Two side plates carry the gears and finger axles of a powered prosthetic hand. They are joined at the wrist end, and need one more tie halfway up so that the shafts between them stay free and parallel.

- Inner faces of the plates: 28 mm apart.
- Each plate is 6 mm thick and has a 6 mm seat, 3 mm deep and chamfered 0.3 mm at its mouth, on its inner face; the two seats face each other. A countersunk 3.4 mm hole runs on to the outside.
- Nothing may stand out beyond the plates' outer faces.
- Nearest moving part: 10 mm from the tie's axis.
- The finger loads lie in the planes of the plates. The tie mainly sees its own clamping, about 1 kN.
- It must come apart for service.
- Grease, no water; as light as practical.
- Yearly need: 200.

Spacing and squareness come from two shoulders, so the part is a turned one. It is sawn from 8 mm bright 7075 bar, whose outside stays as bought; only the ends are machined.

The shoulders stand 28 mm apart. Beyond them, spigots of 5.95 mm enter the 6 mm seats and locate the plates sideways. They are 2.7 mm long in seats 3 mm deep, so the shoulders always touch first.

Around the seat's edge a ring of about 16 mm² bears on each plate: 1 kN / 16 = about 60 MPa, which 7075 takes easily. Steel would add mass for nothing.

Each end is tapped M3, 8 mm deep. A 10 mm countersunk screw from outside engages nearly 7 mm and ends flush with the plate.

CAD program (CadQuery, mm):

```python
"""Pillar."""

import cadquery as cq

FIT = 0.05  # play of the spigots in the plates' seats, on diameter
CHEEK_X = 14
PILLAR_D = 8
PILLAR_SPIGOT_D = 6
PILLAR_SEAT = 3
PILLAR_THREAD = 8
TAP_PITCH = {2: 0.4, 2.5: 0.45, 3: 0.5, 5: 0.8, 6: 1}


def tapped(body, face, size, depth):
    """A blind thread, with its core hole two pitches deeper."""
    pitch = TAP_PITCH[size]
    return body.faces(face).workplane().cboreHole(size - pitch, size, depth, depth + 2 * pitch)


spigot, end = (PILLAR_SPIGOT_D - FIT) / 2, CHEEK_X + PILLAR_SEAT - 0.3
pillar = (
    cq.Workplane("XY")
    .circle(PILLAR_D / 2)
    .extrude(CHEEK_X, both=True)
    .union(cq.Workplane("XY").circle(spigot).extrude(end, both=True))
    .faces(">Z or <Z")
    .edges()
    .chamfer(0.3)
)
for face in (">Z", "<Z"):
    pillar = tapped(pillar, face, 3, PILLAR_THREAD)

result = pillar
```
